Air ports on our small cylinders must arrive free of dust and chips. Design the closure; there are two on each cylinder, so 40,000 a year.

Port, measured from the body's face:
- M5 × 0.8 thread, 4 mm full and tapped to 4.8 mm.
- 4.2 mm drill, flat floor at 6 mm, which must not be pushed on.
- Mouth countersunk to Ø5.6.

The two ports are 9.5 mm apart on a flat face, and both closures are fitted together. Each may stand out 5 mm at most.

The user pulls it by hand, without a tool, just before the fitting goes in. It is pushed in by hand too. It carries no pressure, but must stay put in transport and leave no crumbs in the thread.

Pushing in is quicker than screwing, so the thread itself should grip a soft taper. LDPE yields to the thread crests without crumbling, and 40,000 a year suits a mould.

The stem tapers from 4.53 mm at the port's mouth to 4.25 mm over 3.8 mm. The crests, at 4.2 mm, bite up to about 0.14 mm into it. The straight tip also fits tightly in the plain drill below the thread. The stem is 6.7 mm long, counted from the head. Seated with the head 1 mm off the face, it ends 0.3 mm short of the port's floor.

The taper alone wouldn't stop it there. Over those 0.3 mm it tightens by only 0.02 mm on the diameter, so a firm thumb would put the tip on the floor, which must not be pushed on. So the stem has a collar under the head, 6.5 mm across and 1 mm high, that lands on the face round the countersink. The head is 8.5 mm across, which keeps a 1 mm lip for the fingernail and 1 mm between neighbours.

The 1 mm under the head is for a fingernail. The head is 0.8 mm thick, so it stands out 1.8 mm.

A hollow from the head side keeps the wall near 0.8 mm, so the stem cools evenly and can give as it goes in. The collar alone would thicken it to about 1.8 mm, so the hollow is 4.9 mm across for its first 1 mm, which leaves 0.8 mm of collar around it and below it. The mould parts under the head, and its core forms head and hollow.

The part in OpenSCAD (millimetres):

```openscad
// Port plug. A hollow taper plug; the underside of its head lies at z = 0.

$fn = 96;

LEAD_IN = 0.3;  // chamfers where one piece enters another
PLUG_HEAD_D = 8.5;
PLUG_HEAD_T = 0.8;
PLUG_COLLAR_D = 6.5;  // lands on the face round the countersink
PLUG_COLLAR_T = 1;
PLUG_ROOT_D = 4.53;  // under the collar
PLUG_TIP_D = 4.25;
PLUG_TAPER = 4.8;
PLUG_LENGTH = 6.7;
PLUG_HOLLOW_D = 3;
PLUG_WALL = 0.8;
eps = 0.01;

// A closed outline of (diameter, z) corners, to revolve about z.
module half_section(corners)
    polygon([for (c = corners) [c[0] / 2, c[1]]]);

// (diameter, z) points of an arc of radius r from angle a to angle b.
function arc(d, z, r, a, b, steps = 16) =
    [for (i = [0:steps])
        let (t = a + (b - a) * i / steps)
        [d + 2 * r * cos(t), z + r * sin(t)]];

floor_z = PLUG_WALL - PLUG_LENGTH;
ledge = PLUG_WALL - PLUG_COLLAR_T;  // the hollow is wider above it, within the collar
floor_d = PLUG_TIP_D - 2 * PLUG_WALL;
mouth_d = PLUG_COLLAR_D - 2 * PLUG_WALL;
lean = atan((PLUG_HOLLOW_D - floor_d) / 2 / (ledge - floor_z));  // of the hollow's wall

module body_section()
    half_section(concat(
        [[0, -PLUG_LENGTH],
         [PLUG_TIP_D - 2 * LEAD_IN, -PLUG_LENGTH],
         [PLUG_TIP_D, LEAD_IN - PLUG_LENGTH],
         [PLUG_TIP_D, -PLUG_TAPER],
         [PLUG_ROOT_D, -PLUG_COLLAR_T],
         [PLUG_COLLAR_D, -PLUG_COLLAR_T],
         [PLUG_COLLAR_D, 0],
         [PLUG_HEAD_D, 0]],
        arc(PLUG_HEAD_D - 2 * LEAD_IN, PLUG_HEAD_T - LEAD_IN, LEAD_IN, 0, 90),
        [[0, PLUG_HEAD_T]]));

module hollow_section()
    half_section(concat(
        [[-eps, floor_z]],
        arc(floor_d - 2 * LEAD_IN * tan((90 - lean) / 2), floor_z + LEAD_IN,
            LEAD_IN, -90, -lean),
        [[PLUG_HOLLOW_D, ledge],
         [mouth_d, ledge]],
        arc(mouth_d + 2 * LEAD_IN, PLUG_HEAD_T - LEAD_IN, LEAD_IN, 180, 90),
        [[mouth_d + 2 * LEAD_IN, PLUG_HEAD_T + eps],
         [-eps, PLUG_HEAD_T + eps]]));

rotate_extrude()
    difference() {
        body_section();
        hollow_section();
    }
```
